This piece joins a desk leg to everything under the worktop. Datum: leg axis at the board's underside; x outward, z up.

- Leg: 60 mm square steel tube, top at z -8.
- Crossbar: 60 mm wide, reaching out to x -146; M6 bolts through both sides at x -171 and -241, z -23, with 20 mm of adjustment along x.
- Side bracket, flat against the outer end: M6 bolts at y ±20, z -30; locating holes of 6.3 mm at y ±48, z -15.
- Board: 4.8 mm screws at x -122, y ±16.
- Gearboxes below: M3 countersunk screws at (0, ±10.5), (-51.5, -11.5) and (-88.5, 11.5); 8 mm hexagon shaft leaving toward -y at x -70, z -19.

It carries 560 N down and 60 N m front to back. Knees limit the depth to 50 mm. One design serves both legs: 40,000 a year.

Leg and crossbar are both 60 mm wide, so one channel with 60.5 mm inside takes them in line. It is 4 mm S235, made in a progressive die, 38 mm deep and reaching 270 mm inboard. The tube is welded in.

At the outer end the web narrows to 52 mm and bends down into a flange against the tube. Below the bend the flange widens to 112 mm to carry two half-sheared pegs, 6 mm across and 2 high. They take the front-to-back moment in shear: 60 N m/96 mm = 625 N each, or 22 MPa. The bracket's M6 threads are tapped in the flange, in line with the tube's wall, so no nuts sit inside the leg.

Slots 6.6 mm wide with 20 mm between centres give the crossbar its adjustment. The M3 holes are countersunk so that the board lies flat. A 12 mm hole passes the shaft. Every head has the gearbox holes, so one tool makes both legs.

The model, in CadQuery:

```python
"""Leg head."""

import cadquery as cq

M6 = 6
M3_HOLE, M6_HOLE = 3.4, 6.6  # ISO 273 clearance holes
BOARD_SCREW_HOLE = 5.5
LEG_X = 496
OUTER = 60
HEAD_T, HEAD_H, HEAD_L, HEAD_NECK, HEAD_PLAY = 4, 38, 270, 52, 0.5
HEAD_FIX = [(-122, -16), (-122, 16)]
WING_W, WING_DROP = 112, 9  # the end flange widens under its bend
PEG_D = 6
PEG_H = 2
PEGS = [(-48, -15), (48, -15)]
BAR_BOLT_X, BAR_BOLT_DROP, BAR_SLOT = (255, 325), 23, 20
HEAD_W, HEAD_END = OUTER + 2 * HEAD_T + HEAD_PLAY, OUTER / 2 + HEAD_T
HEAD_SHOULDER = OUTER / 2 - 2 * HEAD_T
SIDE_BOLT_Y, SIDE_BOLT_DROP = (-20, 20), 30
AXIS_DROP = 19
BOLT_X = 18.5
BOLT_Z = 11.5
CASE_BOLTS = [(-s * BOLT_X, s * BOLT_Z) for s in (-1, 1)]
EAR_Y = 10.5
EAR_SINK = 6.9
PASS_HOLE = 12
CRANK_X = 426
EAR_HOLES = [(0, EAR_Y), (0, -EAR_Y)]
CRANK_CASE_HOLES = [(CRANK_X - LEG_X + x, z) for x, z in CASE_BOLTS]


def half_channel(plane, reach, height, sheet):
    """Half a channel hanging from its web, bent at a radius of one thickness."""
    return (
        plane.moveTo(0, 0)
        .hLineTo(reach - 2 * sheet)
        .tangentArcPoint((2 * sheet, -2 * sheet))
        .vLineTo(-height)
        .hLine(-sheet)
        .vLineTo(-2 * sheet)
        .tangentArcPoint((-sheet, sheet))
        .hLineTo(0)
        .close()
    )


top = cq.Workplane("XY")
end = cq.Workplane("YZ", origin=(HEAD_END, 0, 0))
side = cq.Workplane("XZ", origin=(0, -HEAD_W / 2, 0))

head = (
    half_channel(cq.Workplane("YZ", origin=(-HEAD_L, 0, 0)), HEAD_W / 2, HEAD_H, HEAD_T)
    .extrude(HEAD_L + HEAD_SHOULDER)
    .mirror("XZ", union=True)
)
neck = half_channel(cq.Workplane("XZ"), HEAD_END, HEAD_H, HEAD_T).extrude(HEAD_NECK / 2, both=True)
wing = (
    end.center(0, -(WING_DROP + HEAD_H) / 2)
    .rect(WING_W, HEAD_H - WING_DROP)
    .extrude(-HEAD_T)
)
head = head.union(neck).union(wing)

# half-sheared pegs
pegs = end.pushPoints(PEGS).circle(PEG_D / 2).extrude(PEG_H)
head = head.union(pegs).cut(pegs.translate((-HEAD_T, 0, 0)))

head = (
    head.copyWorkplane(top)
    .pushPoints(HEAD_FIX)
    .hole(BOARD_SCREW_HOLE, HEAD_T)
    .copyWorkplane(top)
    .pushPoints(EAR_HOLES + CRANK_CASE_HOLES)
    .cskHole(M3_HOLE, EAR_SINK, 90, depth=HEAD_T)
    .copyWorkplane(end)
    .pushPoints([(y, -SIDE_BOLT_DROP) for y in SIDE_BOLT_Y])
    .hole(M6, HEAD_T)
    .copyWorkplane(side)
    .pushPoints([(CRANK_X - LEG_X, -AXIS_DROP)])
    .hole(PASS_HOLE, HEAD_T)
)

slots = (
    cq.Workplane("XZ")
    .pushPoints([(x - LEG_X, -BAR_BOLT_DROP) for x in BAR_BOLT_X])
    .slot2D(BAR_SLOT + M6_HOLE, M6_HOLE)
    .extrude(HEAD_W, both=True)
)

result = head.cut(slots)
```
